The hood of this angled plug turns 60° each way on the front housing. Your ring is the captive link between them. Heights are from the housing's floor.

- Housing: spigot bore 58.6 mm, rim at 8.5. Two opposite floor blocks, square to the cable's side, 8° wide, 1.6 high, from radius 23 outward, limit the travel.
- Contact carrier: a 51.2 mm plate, underside at 3.8, holds the ring down.
- O-ring: needs a rear wall at 8.7, inside a 66.6 bore.
- Hood: two M3 × 8 screws, 59 mm apart, 1.5 off axis away from the cable; their sockets, 7.2 wide and 4 deep, bottom at 16.5. A 1.2 mm rib opposite the cable has its nose at 11.3, from radius 29.5 outward. The cable's side is open inside.

The installer offers the hood up blind, as much as 20° off, and may try it upside down. Loads: 150 N pull, 10 Nm at the stops. 50,000 a year.

The ring must turn freely, stay in size when damp and hold two screws, which suits flame-retardant PBT with 30% glass. It parts under the flange and at the foot, so an open-and-shut mould makes it.

Its foot reaches in to radius 23 mm, so the carrier's plate overlaps it by 2.6 mm, with 0.2 mm of play. Two arcs of 128° pass over the 8° blocks and give 60° each way. The flange, 1.6 mm thick, closes the O-ring's groove.

Two blind bosses, 7 mm across, rise to 16.5 mm and hold brass inserts, because the hood will be opened again. A 24 mm high fork opposite the cable funnels the hood's rib from about 20° off into a 1.6 mm slot. With the hood squarely upside down the bosses lie 3 mm off their sockets and land on the rims. Some 20 to 40° from there they miss, and the fork could slip into the opening on the cable's side, so two 5 mm kerbs stop the rib. Either way the hood stands at least 4 mm proud.

The model, in OpenSCAD:

```openscad
// Swivel ring. Turns in the spigot, between floor and carrier; the hood is screwed to it.

$fn = 180;
eps = 0.01;

DRAFT = 0.6;
PLAY = 0.2;
GATE_FLAT = 0.5;  // sinks the gate under the flange's rim
FLOOR_X = 48;
SEAT_X = 51.8;
// O-ring seat
SPIGOT_BORE_R = 29.3;
SPIGOT_R = 30.9;
SPIGOT_X = 56.5;
LAND_R = 33.1;
// two stops share a hand's 10 Nm
SWIVEL = 60;
STOP_ANGLE = 8;
STOP_H = 1.6;
// the screws that the installer works run in brass
INSERT_D = 4;
INSERT_L = 6;
INSERT_ROOM = 0.8;
PLATE_R = 25.6;
FOOT_R = 23;
FLANGE_X = SPIGOT_X + PLAY;
FLANGE_T = 1.6;
SMALL_BOSS_R = 3.5;
BOSS_LEAD = 0.6;
// funnels the hood's guide rib in from 20 degrees off
FORK_W = 25;
FORK_H = 24;
FORK_T = 3;
FORK_TIP = 1.5;
FORK_SLOT_H = 7;
// stop that rib where the fork would pass into the opening on the cable's side
KERB = [2, 11];
KERB_H = 5;
KERB_ANGLE = 30;
KERB_DRAFT = 1;
// off the axis, away from the cable, so the hood fits one way only
HOOD_SCREW_Y = 29.5;
HOOD_SCREW_Z = 1.5;
PAD_X = 64.5;
GUIDE_T = 1.2;

foot = SEAT_X - PLAY - FLOOR_X;
flange = FLANGE_X - FLOOR_X;
top = PAD_X - FLOOR_X;
inner = PLATE_R + PLAY;
outer = SPIGOT_BORE_R - PLAY;
face = flange + FLANGE_T;

function lean(height) = height * tan(DRAFT);

// Two opposite parts of a flat ring, square to the cable's side, which is +x; open downwards.
module sectors(inner, outer, height, angle) {
    for (side = [0, 180])
        rotate(side + 90 - angle / 2)
            rotate_extrude(angle = angle)
                translate([inner, -eps])
                    square([outer - inner, height + eps]);
}

// Two horns opposite the cable, with a funnel and a slot between them for the hood's guide rib.
// Rooted eps deep in the ring.
module fork() {
    half = FORK_W / 2;
    slot = GUIDE_T / 2 + PLAY;
    outer = LAND_R - PLAY;
    intersection() {
        rotate_extrude()
            polygon([
                [outer - FORK_T, -eps],
                [outer, -eps],
                [outer, 0],
                [outer - 2 * lean(FORK_H), FORK_H],
                [outer - FORK_T + lean(FORK_H), FORK_H],
                [outer - FORK_T, 0]
            ]);
        rotate([90, 0, -90])
            linear_extrude(LAND_R)
                for (m = [0, 1])
                    mirror([m, 0])
                        polygon([
                            [slot, -2 * eps],
                            [half + lean(FORK_H), -2 * eps],
                            [half + lean(FORK_H), 0],
                            [half, FORK_H],
                            [half - FORK_TIP, FORK_H],
                            [slot + lean(FORK_SLOT_H), FORK_SLOT_H],
                            [slot, 0]
                        ]);
    }
}

module body() {
    rotate_extrude()
        polygon([
            [FOOT_R, 0],
            [outer, 0],
            [outer + lean(flange), flange],
            [LAND_R, flange],
            [LAND_R, face],
            [inner + lean(face - foot), face],
            [inner, foot],
            [FOOT_R + lean(foot), foot]
        ]);
}

// Rooted eps deep in the ring.
module boss(height) {
    rotate_extrude()
        polygon([
            [0, -eps],
            [SMALL_BOSS_R, -eps],
            [SMALL_BOSS_R, 0],
            [SMALL_BOSS_R - lean(height - BOSS_LEAD), height - BOSS_LEAD],
            [SMALL_BOSS_R - lean(height) - BOSS_LEAD, height],
            [0, height]
        ]);
}

module at_hood_screws(z) {
    for (side = [-1, 1])
        translate([-HOOD_SCREW_Z, side * HOOD_SCREW_Y, z])
            children();
}

// Rooted eps deep in the ring.
module kerb() {
    inset = 2 * KERB_H * tan(KERB_DRAFT);
    hull() {
        translate([0, 0, -eps])
            linear_extrude(eps)
                square(KERB, center = true);
        linear_extrude(KERB_H, scale = [1 - inset / KERB[0], 1 - inset / KERB[1]])
            square(KERB, center = true);
    }
}

// drafted flat for the gate
module gate_flat() {
    translate([GATE_FLAT - LAND_R, 0, flange])
        rotate([0, DRAFT, 0])
            translate([-10, -LAND_R, -flange - 1])
                cube([10, 2 * LAND_R, face + FORK_H + 2]);
}

difference() {
    union() {
        body();
        // blind bosses for the inserts of the hood screws
        at_hood_screws(face) boss(top - face);
        translate([0, 0, face]) fork();
        for (a = [-KERB_ANGLE, KERB_ANGLE])
            rotate(a) translate([SPIGOT_R, 0, face]) kerb();
    }
    at_hood_screws(top - INSERT_L - INSERT_ROOM)
        cylinder(h = INSERT_L + INSERT_ROOM + eps, d = INSERT_D);
    gate_flat();
    // arcs in which the stops run
    sectors(FOOT_R - 1, SPIGOT_R, STOP_H + PLAY, 2 * SWIVEL + STOP_ANGLE);
}
```
